Spray inside a wet-process cabinet runs down the back of its right front door. Just inside the shut door, a sloping apron leads drips into a spill tub, but a 2 mm gap between the two must stay open for the door to swing. Design the piece on the door that throws the water across that gap.

Datum: the door's left edge and its flat inner face, which is PP. The door is 363 wide; the apron ends at 347.5. Your piece starts on a line 37 above the apron's outer edge. From that edge, 2 from the door, the apron falls inward at 8° to 49 from the door. The next panel's own piece ends 1.5 left of the datum. The door tips outward about its bottom edge, and the piece goes with it.

It carries only water and an occasional knock. Water-based chemicals; 20 a year.

A sloping shelf does this without any moving part. It reaches 22 mm from the door, so drops fall well inside the apron's outer edge at 2 and short of its inner end at 49. It falls 12 mm over that reach, about 29°, steep enough to run dry. Its lower tip still hangs more than 20 mm above the apron.

The length is 347.5: it starts flush with the door's left edge, and stops where the apron stops. Water on the door's last 15.5 mm isn't caught.

I use PP, like the door, so that it can be hot-gas welded along its root; a screw would only add a leak path. The section is a strip of sheet about 4 mm thick with both edges bevelled upright. The root then lies flat on the door. The strip is bevelled in lengths, and each lip is sawn from it.

CAD program (FreeCAD, mm):

```python
"""Right drip lip.

x runs from the cabinet's left side, so the door's left edge lies at 677.
y runs inward from the door's inner face, and z up from the line on which the lip starts.
"""

import FreeCAD as App
import Part
from FreeCAD import Vector

WIDTH = 1067
DRIP_LIP = (22, 12, 4.5)
APRON_X = (42.5, WIDTH - 42.5)
RIGHT_DOOR_X = (677, 1040)


def size(limits):
    return limits[1] - limits[0]


DRIP_SECTION = [(0, 0), (DRIP_LIP[0], -DRIP_LIP[1]), (DRIP_LIP[0], DRIP_LIP[2] - DRIP_LIP[1]), (0, DRIP_LIP[2])]
xs = (RIGHT_DOOR_X[0], APRON_X[1])

points = [Vector(xs[0], y, z) for y, z in DRIP_SECTION]
outline = Part.Face(Part.makePolygon(points + points[:1]))
lip = outline.extrude(Vector(size(xs), 0, 0))

result = lip
Part.show(result)
```
